On each side of a clinic's walking frame, a handrail and a lower side tube end at a round upright post. This part joins both to the post. Heights are from the floor.

- Post: 31.75 mm diameter, vertical, top end at 1,082 mm. It runs through the part. A 3.5 mm hole in its rear side, at 1,052 mm, lets the welding gas out of the closed space between post and part.
- Side tube: 34.9 mm diameter, 1.4 mm wall, level, arriving from the front at 850 mm.
- Handrail: 31.75 mm diameter, 1.2 mm wall, S235 steel, level, arriving from the front at 1,012 mm. Its front leg stands 746 mm ahead of the part.
- Both tubes aim at the post's axis and are sawn square, to whatever length suits.
- A 3 mm plate at each end of the part ties it to the post. The upper plate finishes level with the post's top.
- Load: 500 N down or 200 N sideways on the handrail.
- Indoor use, wiped with disinfectant.
- 200 a year.

Two round tubes must meet a round post. Welded directly, each would need a coped end. A square sleeve gives them a flat face instead, so both stay sawn square.

I saw it from 38.1 mm square S355 tube with a 1.6 mm wall, close enough to the 1.2 and 1.4 mm tubes to weld well. The flat between its corner radii is 32.9 mm wide. The handrail lands fully on it. The side tube runs 1 mm onto each corner, where the gap is only 0.2 mm and the weld fills it.

Inside there is 34.9 mm, so the post passes with 1.6 mm a side and the end plates centre it. The sleeve is 250 mm long. It starts at 829 mm, 3.5 mm under the side tube, which leaves room for the bead, and runs up to the plate at the post's top. At 500 N the handrail's end carries about 4 MPa in shear, but bending governs. With the 500 N at mid-length and the front leg taken as a mere prop, the moment at the sleeve is 3/16 × 500 N × 746 mm = 70 N m. On the tube's section modulus of 848 mm³ that is about 83 MPa. If 200 N sideways at the front leg hung on this end alone, it would be 149 N m and 176 MPa, still under the handrail's yield of 235 MPa.

The part in FreeCAD (millimetres):

```python
"""Post sleeve. It stands on z = 0, its lower end, which is 829 mm above the floor."""

import FreeCAD as App
import Part
from FreeCAD import Vector

TUBE_WALL = 1.6
POST_TOP = 1082
POST_COLLAR_T = 3.04
SLEEVE_W, SLEEVE_WALL, SLEEVE_Z = 38.1, TUBE_WALL, (829, POST_TOP - POST_COLLAR_T)


def rounded_bar(width, radius, height):
    """A square bar on z = 0, centred on the z axis, with rounded upright edges."""
    bar = Part.makeBox(width, width, height, Vector(-width / 2, -width / 2, 0))
    upright = [e for e in bar.Edges if abs(e.Vertexes[0].Z - e.Vertexes[1].Z) > height / 2]
    return bar.makeFillet(radius, upright)


length = SLEEVE_Z[1] - SLEEVE_Z[0]
outer = rounded_bar(SLEEVE_W, SLEEVE_WALL + 1, length)
inner = rounded_bar(SLEEVE_W - 2 * SLEEVE_WALL, 1, length)
sleeve = outer.cut(inner)

result = sleeve
Part.show(result)
```
